The fin at the left wing tip keeps a tailless aircraft pointing straight. There is no rudder.

- Stands on a flat plate 167 mm long, and is glued to it. Measured from the plate's chord line, the plate extends 15 mm inboard and 7.7 mm outboard at its widest.
- Two screws hold the plate to the wing, 36 and 66 mm behind its front end and 9.6 mm inboard of the chord line. Their heads are 5.5 mm across and must stay reachable with the fin in place.
- Side area: at least 0.012 m², centred at least 100 mm behind the plate's front end.
- Side load: up to 5 N at 85 km/h.
- Lands on grass and is knocked in transport, so a spare must be cheap.
- Lowest practical mass, since it sits at the end of the wing.
- 3,000 left-hand fins a year.

Low mass and cheap spares lead to solid bead foam, moulded in one piece in a tool that parts on the chord.

The root is 166 mm long and 14 mm thick. Its inboard face stays within 6.7 mm of the chord line, while the screw heads begin at 9.6 − 2.75 = 6.85 mm. A screwdriver therefore reaches them beside the fin.

The fin rises 119 mm from the plate and tapers to a tip 18 mm long and 4.5 mm thick. Its leading edge sweeps back 182 mm over that height, which puts the centre of its 0.0146 m² about 117 mm behind the plate's front end.

A 5 N side load acts about 50 mm up. Taking the root as an ellipse, the bending stress is 250 / (π × 166 × 14² / 32) = 0.08 MPa, so the foam needs no stiffener. The trailing edge is 3 mm thick.

CAD program (CadQuery, mm):

```python
"""Left winglet. x runs aft from the plate's front end, y inboard from its chord line and z up from its underside;
the plate is 2 mm thick, so the fin starts at z = 2."""

import math
import cadquery as cq

STATIONS = [(1 - math.cos(k * math.pi / 8)) / 2 for k in range(1, 8)]  # shares of the chord
TE_THICK = 3
WINGLET_ROWS = [  # leading point and trailing point (x, z), thickness
    ((2, 2), (168, 2), 14), ((24, 28), (175, 26), 13), ((49, 55), (182, 50), 12), ((78, 83), (189, 74), 10.5),
    ((115, 106), (195, 97), 8.5), ((156, 118), (200, 113), 6.5), ((184, 121), (202, 121), 4.5)]
THIN_FORM = (0.45, 0.87, 1, 0.85, 0.54, 0.24)  # fullness of the winglet's section at the stations


def foil_points(lead, trail, up, top, bottom, edge=TE_THICK):
    """Round a section from the top of its trailing edge to the bottom; top and bottom are heights from the chord."""
    lead, trail = cq.Vector(lead), cq.Vector(trail)
    upper, lower = ([lead + (trail - lead) * u + up * h for u, h in zip(STATIONS, heights)] for heights in (top, bottom))
    return [trail + up * (edge / 2), *upper[::-1], lead, *lower, trail - up * (edge / 2)]


def foil(points):
    """The section through those points: one curve round the nose, and a blunt trailing edge."""
    steps = [math.sqrt(u) for u in (*STATIONS[:6], 1)]
    curve = cq.Edge.makeSpline(points, parameters=[*(-s for s in steps[::-1]), 0, *steps])
    return cq.Wire.assembleEdges([curve, cq.Edge.makeLine(points[-1], points[0])])


def flank(thick, edge, share):
    """Heights of one face of a thin section; that face takes this share of what the section is thicker than its trailing edge."""
    return [math.copysign(edge / 2, share) + share * (thick - edge) * f for f in THIN_FORM]


side = 1

rows = [foil_points((lead[0], 0, lead[1]), (trail[0], 0, trail[1]), cq.Vector(0, side, 0), *[flank(thick, TE_THICK, share) for share in (0.47, -0.53)])
        for lead, trail, thick in WINGLET_ROWS]
fin = cq.Solid.makeLoft([foil(row) for row in rows])

result = cq.Workplane(obj=fin)
```
